The operator of a benchtop machine frees its drive by turning a shaft that comes up through the lid, and needs something to grip. The shaft is 6 mm across and ends 10 mm above the lid. A flat for an M4 set screw is centred 6 mm above the lid. It takes about 0.4 N m through 200°, with wet or gloved fingers, a few times a day. The grip must not rub on the lid. A toggle switch stands 44 mm from the shaft's axis and the lid's nearest edge is 32 mm away; leave room for fingers on both sides. We build 50 machines a year, with one on each.

I size the knob by finger force. At 30 mm across, 0.4 N m needs 0.4 / 0.03 = 13.3 N along the rim from finger and thumb each. On a smooth rim with wet fingers, at a friction of about 0.3, that would take a pinch of 13.3 / 0.3 = 44 N, which is too hard for daily use. So the rim has a coarse straight knurl of 1.6 mm pitch, 0.6 mm deep, that runs out in the chamfers; at a grip of about 0.6 the pinch falls to 13.3 / 0.6 = 22 N. Its rim stays 29 mm from the toggle's axis.

It is turned from 6061 bar, 14 mm high, with 1 mm chamfers top and bottom so that no sharp edge meets the fingers. The 6 mm bore is blind and 10 mm deep, which leaves a closed top 4 mm thick that keeps drips off the shaft.

The knob sits 1 mm above the lid, so 9 mm of shaft enters and 1 mm stays free at the bore's end. The M4 set screw goes in 5 mm above the knob's underside, which lands on the middle of the shaft's flat. The flat carries the torque, so the screw needn't hold by friction alone.

The model, in CadQuery:

```python
"""Release knob; z = 0 is its underside, 1 mm above the lid."""

import cadquery as cq

KNOB_D = 30
KNOB_H = 14
KNOB_BORE = 10
KNOB_SCREW_Z = 5
KNURL_TEETH = 59  # 1.6 pitch round the rim
KNURL_DEPTH = 0.6

knob = cq.Workplane("XY").circle(KNOB_D / 2).extrude(KNOB_H).edges("%CIRCLE").chamfer(1)

# straight knurl of 90 degree grooves, for wet fingers
knurl = (
    cq.Workplane("XY")
    .polarArray(KNOB_D / 2, 0, 360, KNURL_TEETH)
    .polygon(4, 2 * KNURL_DEPTH)
    .extrude(KNOB_H)
)

bore = cq.Workplane("XY").circle(6 / 2).extrude(KNOB_BORE)

screw_hole = (
    cq.Workplane("YZ", origin=(-KNOB_D / 2, 0, KNOB_SCREW_Z))
    .circle(4 / 2)
    .extrude(KNOB_D / 2 - 2)
)

result = knob.cut(knurl).cut(bore).cut(screw_hole)
```
